Under the load deck of an indoor robot, a strip of 5 mm aluminium 99 mm wide is left between two long cut-outs and needs support along its middle. Two cross members of 20 mm square steel tube, their facing sides 383 mm apart and their tops against the deck, are there to carry the support. A 100 kg load may stand on this strip alone, so count on 1,000 N at mid-length. Taking the strip's centre line and the deck's underside as datum, gutters begin 46 mm to each side, and a battery pack slides past 30 mm below. The welded frame is powder-coated as a whole. The yearly need is 200.

A beam 383 mm long with 1,000 N at its middle sees 1,000 × 383 / 4 = 96 N m. Square tube of 20 x 20 x 2 in S235 carries it: at the weakest section, where a vent hole pierces the lower wall, the stress is about 154 MPa against a yield of 235. The sag is 0.8 mm, counted with free ends; the welds reduce it.

At 20 mm deep the tube matches the cross members, so all three tops meet the deck in one plane, and the pack keeps 10 mm of air. A taller section would only use up that gap.

It is sawn square to length and drilled once. The 4 mm hole lets gas out while the ends are welded shut. It faces down, so that water from the deck can't stand in it.

The model, in FreeCAD:

```python
"""Spine. Carries the strip of deck between the two long cut-outs, in which rails lie.

x runs along the strip's centre line; the origin is at the tube's middle, 10 mm below the deck's underside.
"""

import FreeCAD as App
import Part
from FreeCAD import Vector

DOWN = Vector(0, 0, -1)
RAIL_Y = (-175, 197)
RAIL_PLAY = 1
SUMP = 10
TUBE = 20
TUBE_WALL = 2
TUBE_R = 3
VENT_D = 4
RIB_Y = (RAIL_Y[0] - SUMP - TUBE / 2, RAIL_Y[1] + RAIL_PLAY + TUBE / 2)


def rounded_bar(length, side, radius):
    """Square bar along x, centred on the origin, with its long edges rounded."""
    bar = Part.makeBox(length, side, side, Vector(-length / 2, -side / 2, -side / 2))
    return bar.makeFillet(radius, [e for e in bar.Edges if e.BoundBox.XLength > length / 2])


def tube(length, *holes):
    """Square tube along x. Each hole is (diameter, x, wall, height) and passes the one wall that faces that way."""
    piece = rounded_bar(length, TUBE, TUBE_R)
    piece = piece.cut(rounded_bar(length, TUBE - 2 * TUBE_WALL, TUBE_R - TUBE_WALL))
    for d, x, way, rise in holes:
        start = Vector(x, 0, rise) + way * (TUBE / 2)
        piece = piece.cut(Part.makeCylinder(d / 2, TUBE_WALL + 1, start, way * -1))
    return piece


result = tube(RIB_Y[1] - RIB_Y[0] - TUBE, (VENT_D, 0, DOWN, 0))
Part.show(result)
```
